This plate closes a side housing of a curtain robot and carries the robot's case, from which users take the housing off by hand. Datum: x outward from the robot's middle, y back from the seam, z up from the underside.

- Housing: rim at x 22.8; three bosses end at x 24.2, with 1.6 pilots at (y, z) −7, 22; −7, 86; 11.4, 56. Its wall, 1.7 thick, follows the robot's skin; behind y −2 the room inside ends at z 95.8. A guide for the arm has its front at y −1.4, from z 48 up.
- Case flank: x 20.7 to 22.7, with two windows 9.9 wide about y 0; tops at z 27 and 73, each 6.1 high. The battery behind reaches x 18.5. Gate marks on the flank's outside, in a field 4 wide and 4 high about y 0 and z 15, need 0.5 of room, also during the slide.
- An arm slides along the plate's outer face, at x 24.3.
- Push button at z 48 to 63: its back moves from y −6.2 to −3.8, where it must stop. Its spring, 3 across, 13.4 free, lies at x 25.7 and needs a seat at y −3.8; it goes in uncompressed and works at 11.8.
- The case pulls down with 50 N.
- 50,000 a year.

The plate has to carry 50 N and still let go by hand, so the case hangs on two hooks that slide up behind its flank. The plate is 1.4 mm thick, in moulded ABS.

Each hook is 9.6 wide, with a neck 2 thick and a nose 3.5 high. The windows leave 4.1 mm for the slide, which takes 3.9. At 25 N per hook and a lever of 1.1 mm the neck sees about 4 MPa. The plate below it is weaker: 1.4 thick, with a lever of 1.8 mm to its middle, it sees about 14 MPa if a strip as wide as the hook takes it all, against some 40 MPa at which ABS yields. The noses end at x 19.1, 0.6 short of the battery. A window through the plate above each hook lets the mould form the nose's hidden side.

A slot stops the button at y −3.8. Beside it stands a post with a ramp: as the plate goes on, the ramp squeezes the spring by 1.6 mm onto its seat, so nobody has to hold it compressed. Countersunk screws sit below the inner face, clear of the flank.

CAD program (CadQuery, mm):

```python
"""Right plate. Closes the housing; its two hooks carry the case by its flank. A ramp squeezes the button's spring as it goes on."""

import math
import cadquery as cq

WIDTH = 65
DEPTH = 51.6
SKIN_H, FRONT = 111, 21.2
MID_Z = SKIN_H / 2
BACK = DEPTH - FRONT
FULLNESS = 3.75  # power of the superellipse in outline, profile and the front's plan
BACK_FULLNESS = 2  # the back is half an ellipse in plan
DRAFT, SKIN_DRAFT = 0.6, 1
SHUT_DRAFT = 3  # on the edges of notches, where the mould's halves shut on each other
FAR = 36  # a limit outside the skin, for cuts and trims
SEAM, WALL = 22.7, 2
FLANK_IN = SEAM - WALL
CLEAR_D = 2.2
GATE_Z, GATE_W, GATE_ROOM = 15, 4, 0.5  # the gates of the case's two halves; the plate is sunk opposite them to clear their vestige
RIM, SIDE_WALL = SEAM + 0.1, 1.7
PLATE_IN = RIM + 1.4
LEDGE_Z = 97.5
PLATE_SCREWS, PLATE_SINK = ((-7, 22), (-7, 86), (11.4, 56)), 0.4  # y and z, and the depth of their heads
HOOK_Z, HOOK_Y, HOOK_T, HOOK_NOSE = (27, 73), 4.8, 2, 3.5
HOOK_DROP = HOOK_NOSE + 0.4
KEY_Z = 55.6
KEY_LEN = 14.8
KEY_BACK = -6.2
KEY_TRAVEL = 2.4
KEY_SEAT = KEY_BACK + KEY_TRAVEL
KEY_SPRING_X = 25.7
BUTTON_SPRING = dict(wire=0.4, outer=3, active_coils=10, free_length=13.4, fitted_length=11.8)
SPRING_RAMP = BUTTON_SPRING["free_length"] - BUTTON_SPRING["fitted_length"] + 0.15  # these springs go in free, and a ramp squeezes them
STEM_PLAY = 0.2
GUIDE_T = 1.2


def lean(length, draft=DRAFT):
    return length * math.tan(math.radians(draft))


def on_skin(start, way, inset):
    """Where a ray from inside meets the surface that lies inset under the skin, in y and z."""
    low, high = 0, SKIN_H
    for _ in range(36):
        x, y, z = (s + w * (low + high) / 2 for s, w in zip(start, way))
        side = math.copysign(1, y)
        deep, power = (BACK, BACK_FULLNESS) if side > 0 else (FRONT, FULLNESS)
        plan = (abs(x) / (WIDTH / 2 - inset)) ** power + (abs(y) / (deep - inset)) ** power
        rise = abs(z - MID_Z) / (MID_Z - inset) * (1 + lean(y * side, SKIN_DRAFT) / MID_Z)
        low, high = ((low + high) / 2, high) if plan ** (FULLNESS / power) + rise**FULLNESS < 1 else (low, (low + high) / 2)
    return cq.Vector(y, z)


def hook_window(z):
    """Level where it forms the hook's bearing face; its top and sides lean."""
    depth = PLATE_IN - (FLANK_IN - 1)
    spread = 2 * lean(depth, SHUT_DRAFT)
    return (
        cq.Workplane("ZY", origin=(PLATE_IN, 0, z + (HOOK_NOSE + 0.05 - 1) / 2))
        .rect(HOOK_NOSE + 1.05 + spread, 2 * HOOK_Y + 0.1 + spread)
        .extrude(depth, taper=SHUT_DRAFT)
        .intersect(
            cq.Workplane("XY", origin=(0, 0, z))
            .box(2 * FAR, 2 * FAR, 2 * HOOK_NOSE, centered=(True, True, False))
        )
    )


rays = [(0, math.cos(a) * FRONT / MID_Z, math.sin(a)) for a in (math.radians(7.5 * k) for k in range(48))]
rim = cq.Edge.makeSpline([on_skin((PLATE_IN, 0, MID_Z), ray, SIDE_WALL + 0.15) for ray in rays], periodic=True)
sketch = (
    cq.Sketch()
    .edge(rim)
    .assemble()
    .push([(-SIDE_WALL - 0.5 + FAR / 2, LEDGE_Z - SIDE_WALL - 0.2 + FAR / 2)])
    .rect(FAR, FAR, mode="s")
    .reset()
    .push([(KEY_SEAT - FAR / 2, KEY_Z)])
    .rect(FAR, KEY_LEN + 0.2, mode="s")
    .reset()
    .clean()
)
plate = cq.Workplane("YZ", origin=(RIM, 0, 0)).placeSketch(sketch).extrude(PLATE_IN - RIM)
for z in HOOK_Z:
    plate = plate.cut(hook_window(z))

# room for the gates' vestige
spread = lean(GATE_ROOM, SHUT_DRAFT)
gate = (
    cq.Sketch()
    .rect(GATE_W + 1 + 2 * spread, GATE_W + HOOK_DROP + 1 + 2 * spread)
    .vertices()
    .fillet(1 + spread)
)
plate = plate.cut(
    cq.Workplane("YZ", origin=(RIM, 0, GATE_Z + HOOK_DROP / 2))
    .placeSketch(gate)
    .extrude(GATE_ROOM, taper=SHUT_DRAFT)
)

# the spring's ramp
flat, crest, back = KEY_SPRING_X + 1.7, KEY_SPRING_X + 4.2, -STEM_PLAY - GUIDE_T - 0.15
length = crest + 1 - PLATE_IN
spread = 2 * lean(length)
seat = (
    cq.Workplane("XY", origin=(0, 0, KEY_Z))
    .polyline([
        (PLATE_IN, KEY_SEAT),
        (flat, KEY_SEAT + lean(3.2)),
        (crest, KEY_SEAT + SPRING_RAMP),
        (crest, back),
        (PLATE_IN, back + lean(5.7)),
    ])
    .close()
    .extrude(KEY_LEN / 2, both=True)
    .intersect(
        cq.Workplane("YZ", origin=(PLATE_IN, -FRONT / 2, KEY_Z))
        .rect(FRONT + spread, BUTTON_SPRING["outer"] + 1 + spread)
        .extrude(length, taper=DRAFT)
    )
)
plate = plate.union(seat)

# the hooks
nose, tip = FLANK_IN - 0.2, FLANK_IN - 1.6
for z in HOOK_Z:
    top = z + HOOK_NOSE
    hook = (
        cq.Workplane("XZ")
        .polyline([
            (RIM, z - HOOK_T - lean(4)),
            (RIM, z),
            (nose, z),
            (nose, top - 0.8),
            (nose - 0.5, top),
            (tip, top),
            (tip, z - HOOK_T),
        ])
        .close()
        .extrude(HOOK_Y + 1, both=True)
        .intersect(
            cq.Workplane("ZY", origin=(RIM, 0, z))
            .rect(18, 2 * HOOK_Y)
            .extrude(RIM - tip, taper=DRAFT)
        )
    )
    plate = plate.union(hook)

# the screws' holes, with their heads sunk
screws = [(z, y) for y, z in PLATE_SCREWS]
plate = (
    plate.copyWorkplane(cq.Workplane("ZY", origin=(RIM + PLATE_SINK - 0.05, 0, 0)))
    .pushPoints(screws)
    .cskHole(CLEAR_D, CLEAR_D + 1.6, 90)
    .copyWorkplane(cq.Workplane("ZY", origin=(RIM, 0, 0)))
    .pushPoints(screws)
    .circle(CLEAR_D / 2 + 0.8)
    .cutBlind(-(PLATE_SINK - 0.05))
)

result = plate
```
